- Keeps a water-cooled copper hood in place at the top of a diffusion pump's hot centre rod, without clamping it.
- Datum: the flat top of the steel nut on which the hood rests, 27 mm across flats.
- Hood: 3 mm thick, with a 19 mm centre hole. It needs about 1 mm of lift, since it tilts 0.4° as the rod grows.
- An M12 stainless stud rises through the hole to 22.5 mm above the datum.
- A screw head, 9.5 mm across, sits on the hood 36 mm from the axis.
- The valve's face is 29.5 mm above the datum; nothing may reach it.
- High vacuum and oil vapour: no trapped air, no flaking surface. It is undone at each cleaning.
- 60 a year.

An ordinary nut would grip the hood when tightened, and the rising rod would then bend the hood's water tube. This one has a spigot, 18 mm across and 4 mm long, that passes through the hood and seats on the nut below. It can be made tight while the 3 mm hood keeps 1 mm of play.

The head is 41 mm across flats. It overlaps the edge of the 19 mm hole by 11 mm, so the hood can't slip past. At 0.4° of tilt about the seat's far edge the hood rises only (23.7 + 15.6) × 0.007 = 0.28 mm under the head's corners, well inside the play. Those corners stay more than 7 mm from the screw head.

The M12 thread runs right through, so it has no blind end to hold air. The top is 18 mm above the seat, with 11.5 mm left below the valve's face when cold.

Hexagon bar needs only turning and tapping. The bar is aluminium bronze CW307G. Stainless 304 would need no plating that could wear off the thread, but dry on the stainless stud it can gall and seize, and this nut is undone at each cleaning. The bronze needs no plating either and doesn't gall on stainless.

The part in build123d (millimetres):

```python
"""Cap nut, aluminium bronze CW307G, unplated. z = 0 is the underside of the head, 4 mm above the datum; the spigot points down."""

from build123d import *

COLD_T = 3
CAP_NUT_AF = 41
CAP_NUT_H = 14
CAP_SPIGOT_D, CAP_SPIGOT_L = 18, COLD_T + 1
ROD_D = 12
DOWN = (Align.CENTER, Align.CENTER, Align.MAX)


def hexagon(af, low, high):
    with BuildPart() as part:
        with BuildSketch(Plane.XY.offset(low)):
            RegularPolygon(af / 2, 6, major_radius=False)
        extrude(amount=high - low)
    return part.part


with BuildPart() as nut:
    add(hexagon(CAP_NUT_AF, 0, CAP_NUT_H))
    Cylinder(CAP_SPIGOT_D / 2, CAP_SPIGOT_L, align=DOWN)
    Hole(ROD_D / 2)

result = nut.part
```
